This is the base of a 69 g toy quadcopter, 100,000 a year. Datum: the floor under the middle of the four rotors, bow toward -y. It carries two front motors, 7 x 20 mm, at x ±36, y -36, front faces at z 30.2, and guards their 51 mm propellers at z 34.4; each lifts 0.25 N. The rear guards' 5.4 mm axle turns 90 degrees at y 20, z 35.4, under a screwed cap (screws at ±5.2, 14.5 and 0, 44.1); level, they rest at z 27.4, y 38 to 42. A sprung plunger pushes the axle forward with up to 21 N. The circuit board lies at z 29 on screws at ±18.6, 4. The battery plug, 6 x 5 mm at 0, -28.1, hangs from the board down through the base. Just ahead of that, the front motors' plugs, 4.25 x 3.2 mm, are passed up through the base to their sockets on top of the board. The power button's 1.8 mm stem comes up from below at -20.5, -1. Two 0.6 mm leads run to the board from each motor, the rear ones under the axle. The canopy's rim meets it at z 33, and a belly part, the lower body with the battery bay, at z 26; their common screws are at ±28.5, 0 and 0, -39.8, with a canopy screw at 0, 49.6. The front guards also plug into foam seats of 55.9 mm at z 29. Expect crashes and splashes.

Everything meets here, so one PP injection moulding holds all the positions, and PP bends in a crash where a stiffer plastic would crack. It is a tray with 0.8 mm walls and the two front guards grown onto it.

Each ring has a throat radius of 27.3 mm, 1.8 mm outside the blade tips, and is 28.2 mm in radius at its foot, 0.25 mm more than the foam seat, so it fits tightly. Two thin spokes are 2.2 x 3 mm; the inboard one is 3.4 x 3.3 mm, because a groove in it carries the motor's leads. The motor cup is bored to 7.38 mm at its mouth, with three ribs that close to 6.9 mm and grip the 7 mm can without a tight bore all round.

The axle lies in open half seats, which draw from the mould and let the rear guards drop in from above. A rib between them stops the guards when upright, and two ledges carry them when level. Two 1.6 mm dowels underneath locate the belly part.

CAD program (FreeCAD, mm):

```python
"""Frame. The tray with the two front guards, the board's bosses and the lower half of the tilt's seats and guide."""

import math
import FreeCAD as App
import Part
from FreeCAD import Vector

THIN = 0.8
DRAFT = 1
ROTOR = 36  # rotor axes from both centre planes
GUARD_R, GUARD_TOP, GUARD_FOOT = 30, 36, 29
LIP_Z, THROAT_R, THROAT_Z = 35.4, 27.3, 31
GUARD = [(27.4, GUARD_FOOT), (THROAT_R, THROAT_Z), (27.4, 33.4, 5), (29.1, GUARD_TOP, 0.5), (29.9, GUARD_TOP, 0.4), (GUARD_R, LIP_Z), (28.3, 32.9, 4), (28.2, GUARD_FOOT)]
SPOKE_ARC = [(3.6, 24.5), (17, 26.3), (THROAT_R, THROAT_Z)]  # centre line, from the cup up to the ring
FRONT_SPOKE = 60
SPOKE_W = 2.2
SPOKE_H = 3
FRONT_ARM = (3.4, 3.3)
GROOVE_W, GROOVE_DEPTH = 1.2, 1.35  # grips the two leads
CUP_TOP, CUP_FOOT, CUP_MOUTH, CUP_WAIST = 31.1, 17.5, 2, SPOKE_ARC[0][1]
CUP = [(4.48, CUP_FOOT), (4.55, 21.5), (4.75, 22.3), (4.8, CUP_WAIST), (4.65, CUP_TOP, 1.4)]
LUG_W, LUG_R, LUG_Z, LUG_SLOT = 3.4, 6, (22.6, 29.4), 1.5
CUP_SLOT_W, CUP_SLOT_TOP = 2, 21
MOTOR_D = 7
MOTOR_Z = 30.2  # the can's front face
CUP_GRIP = MOTOR_D - 0.1
CUP_BORE, CUP_RIB, CUP_LAND = MOTOR_D + 0.38, 14, 5  # a drafted bore with three crush ribs, each so many degrees wide and straight over its land
BODY_FOOT, SEAM, BODY_TOP = 26, 33, 62  # underside of the frame; where the canopy meets it
FLOOR, TRAY_ABOVE = BODY_FOOT + THIN, GUARD_TOP + 1
BODY_PLAN = [(0, -44.2, 9), (9, -41.3), (36.8, -20), (36.8, 20), (12, 36), (12, 54.2)]
HAUNCH = [(30.35, BODY_FOOT - 1), (31.1, BODY_TOP + 1)]  # hollow faces round the rear guards: radius, z
FLANK = [(9, 24, 23.5, 21, 11, 8), (14, 16.5, 16, 12.5, 7.8, 6.2), (19, 10, 9.8, 7.5, 5.8, 5.2), (23, 8.3, 8.1, 7, 5.7, 5.2), (28, 6.45, 6.3, 6, 5.5, 5.1), (33, 5.5, 5.3, 5.2, 5.05, 4.75), (56, 5.5, 5.3, 5.2, 5.05, 4.75)]  # y, then half widths; the raised guards sweep past it
BAND = [(29.45, BODY_FOOT), (30.25, BODY_FOOT), (30.08, 35.5), (29.4, 35.5), (27.9, 32.6), (29.35, 32.6, 0.3)]  # the tray's wall behind a front ring; the side lamps shine through it
APRON = [(25.2, BODY_FOOT), (29.6, BODY_FOOT), (29.6, 32.7), (28, 32.7), (27.5, 29.4), (25.25, 26.7)]  # under the ring; it lies on the foam, and roofs the corner of the battery bay
APRON_CORE, APRON_SECTOR = [(26.9, BODY_FOOT), (29.7, BODY_FOOT), (29.7, 32.8), (28.1, 32.8), (28.15, 28.8), (26.95, 27.3)], (90, 84)
PORT_W, PORT_Z = 1.5, 30.45  # the front leads' notch, which a tongue of the lower body shuts under them
HATCH = (3.1, -37.3)  # half width and front of the opening in the tray's floor, for the battery plug and the front motors' plugs
TILT_Y, TILT_Z, TILT = 20, LIP_Z, 90
AXLE_D = 5.4
AXLE_PLAY = 0.2
SEAT_X, SEAT_Y = (3.45, 5.65), (16.1, 23.9)
STOP_RIB = 1.8
STOP_TOP = 31
LEDGE_X, LEDGE_RIB, LEDGE_Y, KNUCKLE_FOOT = 8.6, 5.6, (38.2, 42), 27.4  # when level, each ring lies on a ledge of the tray
LEAD_NOTCH = (16.6, 25.4, 29.4)  # in the frame's wall under the axle: y from, y to, z
CLEAT_AT, CLEAT_TOP = (8.6, 11.2, 28.2), 29.6  # a slotted rib that grips the rear leads
LOBE_ARM = 4.7
LOBE_R = 1.3
PLUNGER_Y = TILT_Y + LOBE_ARM * math.cos(math.radians(TILT / 2)) + LOBE_R
PLUNGER_LIFT, PLUNGER_SPARE = TILT_Y + LOBE_ARM + LOBE_R - PLUNGER_Y, 0.4
PLUNGER_L = 7
PLUNGER_H = 7.7
PLUNGER_PLAY = 0.1
SPRING_D = 4.6
SPRING_L = 9.6
SPRING_Y = PLUNGER_Y + PLUNGER_L
RETAINER_END = SPRING_Y + SPRING_L + 1.1
RETAINER_SCREWS = [(5.2, 14.5), (-5.2, 14.5), (0, 44.1)]
SCREW_D, SCREW_HEAD, PILOT, CLEAR, BOSS = 1.4, 2.7, 1.1, 1.6, 3.1
BODY_SCREWS, TAIL_SCREW, TAIL_SEAT = [(28.5, 0), (-28.5, 0), (0, -39.8)], (0, 49.6), 27.5
BOARD_SCREWS = [(18.6, 4), (-18.6, 4)]
DOWELS, DOWEL_D, DOWEL_L = [(31.8, 0), (-31.8, 0)], 1.6, 1.7  # on the frame, for the lower body
BOARD_Z = 29
BOARD_REST = (0, -17)
BUTTON_AT = (-20.5, -1)
BUTTON_STEM = 1.8
PACK_PLAN = [(6, -25.5), (13.9, -20, 2.6), (13.9, 22.6, 1.2)]
PACK_NOSE = PACK_PLAN[0][1]
POLE_PITCH = 2
POLE_L = 3.2
LEAD_D = 0.6  # motor leads, 28 AWG

X, Y, Z = Vector(1, 0, 0), Vector(0, 1, 0), Vector(0, 0, 1)


def outline(corners, plane):
    """A face on the plane (origin, u direction, v direction) through corners (u, v) or (u, v, radius)."""
    origin, across, up = plane
    points, runs = [Vector(*c[:2]) for c in corners], []
    for k, (corner, p) in enumerate(zip(corners, points)):
        run, radius = [p], sum(corner[2:])
        if radius:
            back, ahead = (points[k - 1] - p).normalize(), (points[(k + 1) % len(points)] - p).normalize()
            half = back.getAngle(ahead) / 2
            leg, rise = radius / math.tan(half), radius / math.sin(half) - radius
            run = [p + back * leg, p + (back + ahead).normalize() * rise, p + ahead * leg]
        runs.append([origin + across * q.x + up * q.y for q in run])
    edges = []
    for run, following in zip(runs, runs[1:] + runs[:1]):
        if len(run) == 3:
            edges.append(Part.Arc(*run).toShape())
        edges.append(Part.LineSegment(run[-1], following[0]).toShape())
    return Part.Face(Part.Wire(edges))


def oval(width, height, plane):
    """An elliptic face about the plane's origin."""
    origin, across, up = plane
    major, minor = across * (width / 2), up * (height / 2)
    if height > width:
        major, minor = minor, major * -1
    return Part.Face(Part.Wire([Part.Ellipse(origin + major, origin + minor, origin).toShape()]))


def both_sides(half):
    """The corners of a symmetric outline, from those of its port half."""
    return [*half, *[(-c[0], *c[1:]) for c in reversed(half) if c[0]]]


def inset(corners, by):
    """The same corners with every side moved to its left: inward, if they run anticlockwise."""
    points, moved = [Vector(*c[:2]) for c in corners], []
    for k, (corner, p) in enumerate(zip(corners, points)):
        a, b = (p - points[k - 1]).normalize(), (points[(k + 1) % len(points)] - p).normalize()
        q = p + Vector(-a.y - b.y, a.x + b.x, 0) * (by / (1 + a.dot(b)))
        moved.append((q.x, q.y, *[max(r - math.copysign(1, a.cross(b).z) * by, 0.2) for r in corner[2:]]))
    return moved


def level(z):
    return Vector(0, 0, z), X, Y


def lean(height, degrees=DRAFT):
    """How far a drafted face leans over that height."""
    return abs(height) * math.tan(math.radians(degrees))


def stacked(*layers):
    """A solid through plan outlines, each (z, corners)."""
    return Part.makeLoft([outline(corners, level(z)).OuterWire for z, corners in layers], True, True)


def drafted(corners, z0, z1, degrees=DRAFT):
    """A plan outline at z0, carried up or down to z1 and narrowing by its draft; a negative draft widens it."""
    return stacked((z0, corners), (z1, inset(corners, lean(z1 - z0, degrees))))


def box(x0, x1, y0, y1):
    return [(x0, y0), (x1, y0), (x1, y1), (x0, y1)]


def hole(x, y, d, z0, z1):
    return Part.makeCylinder(d / 2, z1 - z0, Vector(x, y, z0))


def pilot_hole(x, y, mouth, end):
    """A screw's pilot hole with its lead-in."""
    return turned([(0, mouth), (SCREW_D / 2 + 0.05, mouth), (PILOT / 2 + 0.03, mouth + math.copysign(0.3, end - mouth)), (PILOT / 2 - 0.03, end), (0, end)], x, y)


def along_x(corners, x0, x1):
    """A side outline (y, z), drawn out from x0 to x1."""
    return outline(corners, (Vector(x0, 0, 0), Y, Z)).extrude(Vector(x1 - x0, 0, 0))


def turned(corners, x=0, y=0, start=0, angle=360):
    """An outline (r, z), revolved about the upright through x, y."""
    solid = outline(corners, (Vector(), X, Z)).revolve(Vector(), Z, angle)
    return solid.rotated(Vector(), Z, start).translated(Vector(x, y, 0))


def post(x, y, d, z0, z1, degrees=DRAFT):
    """A round boss or core pin, d across at z0 and narrowing toward z1."""
    return turned([(0, z0), (d / 2, z0), (d / 2 - lean(z1 - z0, degrees), z1), (0, z1)], x, y)


def dowel(x, y, d, root, tip):
    """A locating pin with its lead-in."""
    return turned([(0, root), (d / 2, root), (d / 2 - 0.02, tip + math.copysign(0.6, root - tip)), (d / 2 - 0.4, tip), (0, tip)], x, y)


def pair(shape):
    """A port feature and its starboard twin."""
    port = shape.Solids
    return port + Part.makeCompound(port).mirror(Vector(), X).Solids


def below(shape, z):
    """The part of a shape that lies under that height."""
    return shape.common(Part.makeBox(200, 200, z, Vector(-100, -100, 0)))


def spoke_arc():
    return Part.Arc(*[Vector(r, 0, z) for r, z in SPOKE_ARC]).toShape()


def spoke_plane():
    """The plane across the spokes' arc at its inner end."""
    r, z = SPOKE_ARC[0]
    start = Vector(r, 0, z)
    return start, Y, (spoke_arc().Curve.Center - start).normalize()


def along_spoke(section, angle, inner, outer):
    """A section (across, up), carried along the spokes' arc between two radii."""
    arc = spoke_arc()
    bar = section.revolve(arc.Curve.Center, Vector(0, -1, 0), 1.1 * math.degrees(arc.Length / arc.Curve.Radius))
    bar = bar.common(turned(box(inner, outer, 0, GUARD_TOP), start=180))
    return bar.rotated(Vector(), Z, angle)


def groove_roof(arm):
    """How far the roof of an inboard spoke's groove lies under the centre line."""
    return arm[1] / 2 - GROOVE_DEPTH


def guard(spoke, arm, port_z):
    """A port guard about its rotor's axis: ring, three spokes, and the motor cup with a lug between each two."""
    spoke_angles, lug_angles = (180, spoke, spoke - 120), (spoke - 60, spoke / 2 + 90, spoke / 2 + 210)
    lug = [(3, -LUG_W / 2), (LUG_R, -LUG_W / 2, 0.5), (LUG_R, LUG_W / 2, 0.5), (3, LUG_W / 2)]
    rib = [(CUP_BORE / 2 + 0.05, CUP_FOOT), (CUP_BORE / 2 + 0.05, MOTOR_Z), (CUP_GRIP / 2, MOTOR_Z), (CUP_GRIP / 2, MOTOR_Z - CUP_LAND), (MOTOR_D / 2 + 0.02, CUP_FOOT + 1)]
    plane = spoke_plane()
    sections = [oval(w, h, plane) for w, h in (arm, (SPOKE_W, SPOKE_H), (SPOKE_W, SPOKE_H))]
    bars = [along_spoke(section, angle, MOTOR_D / 2 + 0.6, THROAT_R + 0.5) for section, angle in zip(sections, spoke_angles)]
    groove = outline(box(-GROOVE_W / 2, GROOVE_W / 2, -5, -groove_roof(arm)), plane)
    groove = below(along_spoke(groove, 180, CUP[3][0] + 0.1, THROAT_R + 0.6), port_z)
    lug_solid = stacked((LUG_Z[0], inset(lug, 0.15)), (CUP_WAIST, lug), (LUG_Z[1], inset(lug, 0.3)))
    lug_slot = drafted(box(CUP[3][0] + 0.05, 8, -LUG_SLOT / 2, LUG_SLOT / 2), CUP_TOP, CUP_WAIST + 0.8)
    cup_slot = drafted(box(2, 6, -CUP_SLOT_W / 2, CUP_SLOT_W / 2), CUP_FOOT - 1, CUP_SLOT_TOP)

    unit = turned(GUARD, start=215).fuse([turned([(0, CUP_FOOT), *CUP, (0, CUP_TOP)], start=spoke + 25), *bars])
    unit = unit.cut(groove)
    unit = unit.fuse([lug_solid.rotated(Vector(), Z, angle) for angle in lug_angles])
    unit = unit.cut([lug_slot.rotated(Vector(), Z, angle) for angle in lug_angles])
    unit = unit.cut([cup_slot.rotated(Vector(), Z, angle) for angle in lug_angles])
    unit = unit.cut([post(0, 0, CUP_BORE, CUP_FOOT, MOTOR_Z, 0.6), hole(0, 0, 2 * CUP_MOUTH, MOTOR_Z, CUP_TOP)])
    return unit.fuse([turned(rib, start=angle - CUP_RIB / 2, angle=CUP_RIB) for angle in spoke_angles])


def ring_port(y, end, top):
    """A notch from below for the leads of the port rotor at y, through its ring and out to that radius."""
    notch = drafted(box(THROAT_R - 0.6, end, -PORT_W / 2, PORT_W / 2), BODY_FOOT - 2, top)
    return notch.rotated(Vector(), Z, 180).translated(Vector(ROTOR, y, 0))


def front_ports():
    return pair(ring_port(-ROTOR, GUARD_R + 0.6, PORT_Z))


def tray_blank(wall, foot):
    return drafted(inset(both_sides(BODY_PLAN), wall + lean(SEAM - BODY_FOOT) - lean(TRAY_ABOVE - SEAM)), TRAY_ABOVE, foot)


def tray(wall, foot):
    """The frame's tray, which follows the canopy's rim and narrows downward; with a wall, the room inside it."""
    top, gap = TRAY_ABOVE, wall - lean(TRAY_ABOVE - SEAM)
    flank = [(45, FLANK[0][0]), (45, FLANK[-1][0]), *[(width, y) for y, _, width, *_ in reversed(FLANK)]]
    shape = tray_blank(wall, foot)
    shape = shape.cut(pair(hole(ROTOR, -ROTOR, 2 * (BAND[0][0] + 0.15 + wall / 2), foot, top)))
    shape = shape.cut(pair(post(ROTOR, ROTOR, 2 * (HAUNCH[0][0] + 0.15 + gap), top, foot, -DRAFT)))
    return shape.cut(pair(drafted(inset(flank, -gap), top, foot, -DRAFT)))


def lead_notches():
    return pair(drafted(box(SEAT_X[1] + 0.3, 14, *LEAD_NOTCH[:2]), GUARD_TOP, LEAD_NOTCH[2]))


def seat_notch():
    """The half of the axle's seats that lies under it; only the two front flanks touch."""
    r, free = AXLE_D / 2, AXLE_D / 2 + AXLE_PLAY
    front, back = r * math.sqrt(2) - free, free * (math.sqrt(2) - 1)
    corners = [(-free - 0.05, -1), (-free, front), (-front, free), (back, free), (free, back), (free + 0.05, -1)]
    return along_x([(TILT_Y + u, TILT_Z - v) for u, v in corners], -8, 8)


def ledge_plan(reach):
    """The port ledge, from within the tail's wall out to that x."""
    return box(FLANK[-1][2] - THIN / 2 - 0.2, reach, *LEDGE_Y)


tail_x, tail_y = TAIL_SCREW
(hatch_x, hatch_y), (apron_start, apron_angle) = HATCH, APRON_SECTOR
slide, cradle = TILT_Z - PLUNGER_H / 2 - PLUNGER_PLAY, TILT_Z - SPRING_D / 2 - 0.15
plunger_end, spring_end = SPRING_Y + PLUNGER_LIFT + PLUNGER_SPARE + 0.3, SPRING_Y + SPRING_L - 0.1

frame = below(tray(0, BODY_FOOT), SEAM)
frame = frame.cut(tray(THIN, FLOOR))
frame = frame.fuse(pair(turned(BAND, ROTOR, -ROTOR).common(tray_blank(0, BODY_FOOT))))
frame = frame.fuse(pair(guard(FRONT_SPOKE, FRONT_ARM, PORT_Z).translated(Vector(ROTOR, -ROTOR, 0))))
apron = turned(APRON, ROTOR, -ROTOR, apron_start, apron_angle)
frame = frame.fuse(pair(apron.cut(turned(APRON_CORE, ROTOR, -ROTOR, apron_start + 2, apron_angle - 4))))
frame = frame.cut(front_ports())

# seats of the axle, its stops, the rib under plunger and spring, and the way of the rear leads
frame = frame.fuse(pair(drafted(box(*SEAT_X, SEAT_Y[0] - 0.8, SEAT_Y[1]), TILT_Z, FLOOR - 0.2, -0.6)))
frame = frame.cut(seat_notch())
frame = frame.fuse(drafted(box(-SEAT_X[0] - 0.5, SEAT_X[0] + 0.5, TILT_Y, TILT_Y + STOP_RIB), STOP_TOP, FLOOR - 0.2, -0.6))
ledge = drafted(ledge_plan(LEDGE_X), KNUCKLE_FOOT, BODY_FOOT).fuse(drafted(ledge_plan(LEDGE_RIB), KNUCKLE_FOOT, SEAM))
frame = frame.fuse(pair(ledge))
for start, end, top in ((PLUNGER_Y + 0.4, RETAINER_END + 1, slide), (plunger_end, spring_end, cradle)):
    frame = frame.fuse(drafted(box(-0.45, 0.45, start, end), FLOOR - 0.2, top, 0.6))
frame = frame.cut(lead_notches())
x, y, z = CLEAT_AT
cleat = drafted(box(x - 0.5, x + 0.5, y - 1.6, y + 1.6), FLOOR - 0.2, CLEAT_TOP)
frame = frame.fuse(pair(cleat.cut(drafted(box(x - 1, x + 1, y - LEAD_D, y + LEAD_D), z - LEAD_D, SEAM, -DRAFT))))

# bosses, dowels and openings
frame = frame.fuse([post(x, y, BOSS + 0.1, FLOOR - 0.2, BOARD_Z) for x, y in BOARD_SCREWS])
frame = frame.fuse([post(*BOARD_REST, 1.6, FLOOR - 0.2, BOARD_Z), *[post(x, y, BOSS + 0.2, TILT_Z, FLOOR - 0.2, -0.6) for x, y in RETAINER_SCREWS]])
frame = frame.fuse([post(x, y, BOSS + 2, FLOOR - 0.2, FLOOR + 1.2) for x, y in BODY_SCREWS[:2]])
frame = frame.cut([post(x, y, BOSS + 0.4, FLOOR + 1.2, FLOOR, 5) for x, y in BODY_SCREWS[:2]])
frame = frame.fuse([dowel(x, y, DOWEL_D, BODY_FOOT, BODY_FOOT - DOWEL_L) for x, y in DOWELS])
frame = frame.fuse(post(tail_x, tail_y, SCREW_HEAD + 2.3, FLOOR - 0.2, TAIL_SEAT + THIN))
frame = frame.cut(post(tail_x, tail_y, SCREW_HEAD + 0.7, BODY_FOOT, TAIL_SEAT))
frame = frame.cut([pilot_hole(x, y, BOARD_Z, BODY_FOOT) for x, y in BOARD_SCREWS] + [pilot_hole(x, y, TILT_Z, TILT_Z - 6) for x, y in RETAINER_SCREWS])
frame = frame.cut([hole(x, y, CLEAR, BODY_FOOT, SEAM) for x, y in (*BODY_SCREWS, TAIL_SCREW)])
frame = frame.cut(hole(*BUTTON_AT, BUTTON_STEM + 0.5, BODY_FOOT, FLOOR))
frame = frame.cut([
    Part.makeBox(2 * hatch_x, PACK_NOSE - hatch_y, THIN, Vector(-hatch_x, hatch_y, BODY_FOOT)),
    Part.makeBox(2 * POLE_PITCH, POLE_L + 0.4, THIN, Vector(-POLE_PITCH, PACK_NOSE, BODY_FOOT)),
    Part.makeBox(2 * (ROTOR - GUARD_R), PORT_W, THIN, Vector(GUARD_R - ROTOR, -ROTOR - PORT_W / 2, BODY_FOOT)),
])

result = frame.removeSplitter()
Part.show(result)
```
